A 3-litre air reservoir rides beside the arm of our manipulator and needs something to stand on. With its fittings it weighs 3.1 kg.

Take the outer face of the arm's upright steel side plate as datum. The reservoir's foot has a level underside, 35 mm wide along the arm, and reaches from 37 to 117 mm out from that face. In its middle, 77 mm out, is one M8 thread that opens downward. The underside is level with the bottom of the arm tube. Below it the space is free. The side plate reaches 32 mm below the bottom of the arm tube, and along the arm it extends past the foot on both sides.

Allow for a fitter on a ladder who leans on the tank's middle with 200 N. It works indoors. We build 60 machines a year.

This is a short cantilever: 230 N at 77 mm makes 17.7 N·m at the side plate. A flat strip as wide as the foot, 35 mm, and 6 mm thick has a section modulus of 210 mm³, so the stress is 84 MPa. Mild steel S235 carries that, and the strip needs no rib.

It is 122 mm long, so the whole foot rests on it with 5 mm to spare at the outer end. One 9 mm hole, 77 mm from the root, takes an M8 screw from below. The hole lies where the bending has run out, so it costs no strength.

The square end is welded to the side plate. The free corners are rounded to 4 mm, since hands work near them. Laser cutting gives outline and hole in one pass.

The part in OpenSCAD (millimetres):

```openscad
// Tank strap.

$fn = 96;

CLEAR_8 = 9;  // ISO 273 clearance hole
ARM_W = 150;
SADDLE_CHEEK_T = 10;
TANK_Y = 162;
STRAP_W = 35;
STRAP_L = 122;
STRAP_T = 6;
CORNER_R = 4;

module outline() {
    difference() {
        hull() {
            translate([-STRAP_W / 2, 0])
                square([STRAP_W, STRAP_L - CORNER_R]);
            for (side = [-1, 1])
                translate([side * (STRAP_W / 2 - CORNER_R), STRAP_L - CORNER_R])
                    circle(r = CORNER_R);
        }
        translate([0, TANK_Y - ARM_W / 2 - SADDLE_CHEEK_T])
            circle(d = CLEAR_8);
    }
}

linear_extrude(height = STRAP_T)
    outline();
```
